- This shaft holds a breaker's latch lever, and a small turn of it must let the lever go, so that the breaker opens.
- Lengths run from the outer face of the left bearing, in mm.
- Two needle bearings for 8 mm journals, at 0 to 8 and 44 to 52. They must also keep the shaft from wandering endways.
- Latch lever: 6 thick, at 28.2 to 34.2. Its pivot is 43 from the shaft's axis and its nose swings on a 42 radius. It bears on the shaft with an estimated 760 N, still to be tested.
- Trip paddle: 6 thick, at 18 to 24, with a 9.97 mm bore, to be pressed onto a 10 mm shaft. An actuator pushes it with 50 N at 26 mm, which gives 1.3 N m. A light spring pulls it back.
- The shaft can turn 27 degrees.
- 5,000 operations, indoors, 40 °C.
- 1,000 a year.

A half shaft suits this: round, it blocks the nose; turned, its flat lets the nose by. The body is 10 mm in diameter and is cut down to its axis over 8 mm of length, for a lever 6 mm thick. With the flat turned nearly square to the lever, the nose passes with 43 - 42 = 1 mm to spare. A flat more than 1 mm shallower would never release it.

Friction under the nose, at 0.2, takes 0.2 x 760 N x 5 mm = 0.76 N m of the 1.3 N m on hand. With the paddle's return spring it comes to about 0.85 N m.

The half section is the weakest. Bending is 760 x 27.2 x 16.8/44 = 7.9 N m, or about 150 MPa along the flat, plus some 90 MPa across it. That and the rubbing edge call for 42CrMo4, nitrided 0.3 mm deep.

The shaft is turned and knurled at 18 to 24 for the paddle, the flat milled, and the 8 mm journals ground after nitriding, because needles run directly on them. The shoulders of the body stand 0.1 mm from each bearing and hold it endways.

The model, in build123d:

```python
"""Trip shaft. Its ground journals run in needles. The latch lever bears on it with 760 N; it lets go after 14 degrees, for 0.85 N m.
z runs along the shaft, and the outer face of the left bearing lies at z = 8."""

from build123d import *

PLATES = (10, 54, 108)
PLATE = 4
PIN = 8
ROD = 10
RUN = 0.1
NEEDLES_WIDE = 8
HALF_SHAFT = (35.5, 43.5)
TRIP_BEARINGS = [u + (PLATE - NEEDLES_WIDE) / 2 for u in PLATES[:2]]


def rect(a0, a1, b0, b1, radius=0):
    with BuildSketch() as sketch:
        with Locations(((a0 + a1) / 2, (b0 + b1) / 2)):
            if radius:
                RectangleRounded(abs(a1 - a0), abs(b1 - b0), radius)
            else:
                Rectangle(abs(a1 - a0), abs(b1 - b0))
    return sketch.sketch


def outline(*corners):
    """A polygon; a corner with a third number is rounded to that radius."""
    with BuildSketch() as sketch:
        Polygon(*[corner[:2] for corner in corners], align=None)
        for a, b, radius in (corner for corner in corners if len(corner) > 2):
            fillet(sketch.vertices().sort_by_distance((a, b, 0))[0], radius)
    return sketch.sketch


def pad(sketch, axis, start, end, draft=0, mode=Mode.ADD, rounded=0):
    """Extrudes a sketch along an axis; with draft it narrows toward the end, whose edges may be rounded."""
    plane = {"x": Plane.YZ.offset(start), "y": Plane.XZ.offset(-start), "z": Plane.XY.offset(start)}[axis]
    solid = extrude(sketch, abs(end - start), dir=(0, 0, 1), taper=draft, mode=Mode.PRIVATE)
    if rounded:
        solid = solid.fillet(rounded, solid.edges().group_by(Axis.Z)[-1])
    if (end < start) != (axis == "y"):
        solid = mirror(solid, Plane.XY, mode=Mode.PRIVATE)
    add(plane * solid, mode=mode)


def pocket(sketch, axis, start, end, draft=0, rounded=0):
    pad(sketch, axis, start, end, draft, Mode.SUBTRACT, rounded)


def turned(*profile, mode=Mode.ADD):
    """Revolves (radius, z) points about z."""
    revolve(Plane.XZ * outline(*profile), Axis.Z, mode=mode)


def cross_shaft(first, last, journal, long):
    """Spans from the outer face of one bearing to that of the other; the knurl under the paddle isn't drawn."""
    left, right = first + long + RUN, last - long - RUN
    turned((0, first), (journal / 2, first), (journal / 2, left), (ROD / 2, left), (ROD / 2, right), (journal / 2, right), (journal / 2, last), (0, last))


with BuildPart() as part:
    cross_shaft(TRIP_BEARINGS[0], TRIP_BEARINGS[1] + NEEDLES_WIDE, PIN, NEEDLES_WIDE)
    pocket(rect(-ROD, 0, -ROD, ROD), "z", *HALF_SHAFT)

result = part.part
```
